The drive end of a linear axis needs closing, so that fingers and dropped screws stay out of the pulley behind it from that side. Above the pulley the housing stays open, 27.6 wide; the machine that the axis goes into must guard that opening. The frame's end is 65 wide and 64 high, with 4 mm bevels on the top corners and 1 mm radii on the bottom ones.

From the bottom centre of that end, M4 threads 11 mm deep lie at 25.5 either side, 6 up, in the frame, and at 20.5 either side, 44.5 up, in the pulley's housing. The pulley turns 7 mm behind the end face. The cover carries no belt load, only knocks and handling. Motor connectors beside it reach 7 mm beyond the frame's end; stay at least 2 mm short of them, screw heads included. Dry indoor air, 400 a year.

A flat cover with no load is a sheet part: 5052, laser-cut, then drilled and countersunk in a jig, and anodised. Its outline follows the frame's end, bevels included, so no edge stands proud.

The screws decide the thickness. Flush heads keep the cover as flat as possible, and an M4 countersink of 8.96 mm over a 4.5 mm hole is 2.2 mm deep. It would break through a 2 mm sheet; in 3.04 mm it leaves 0.8 mm of straight hole. The cover then stands 3 mm out, 4 mm short of the connectors.

Two screws go into the frame and two into the housing, so the plate also ties the two together at the end.

The part in CadQuery (millimetres):

```python
"""End plate, lying flat: x across and y up from the bottom centre of the frame's end, z outward from the frame."""

import cadquery as cq

BODY_W = 65
BEVEL = 4
BODY_H = 64
END_PORT, END_TOP = (25.5, 6), (20.5, 44.5)  # x and y of the end screws
PLATE_T = 3.04
CLEAR = {3: 3.4, 4: 4.5, 5: 5.5}
SINK = {3: 6.72, 4: 8.96}  # ISO 10642
SIDES = (1, -1)


def end_screws():
    return [(side * x, z) for x, z in (END_PORT, END_TOP) for side in SIDES]


plate = (
    cq.Workplane("XY")
    .box(BODY_W, BODY_H, PLATE_T, centered=(True, False, False))
    .edges("|Z and >Y")
    .chamfer(BEVEL)
    .edges("|Z and <Y")
    .fillet(1)
    .faces(">Z")
    .workplane(origin=(0, 0, PLATE_T))
    .pushPoints(end_screws())
    .cskHole(CLEAR[4], SINK[4], 90)
)

result = plate
```
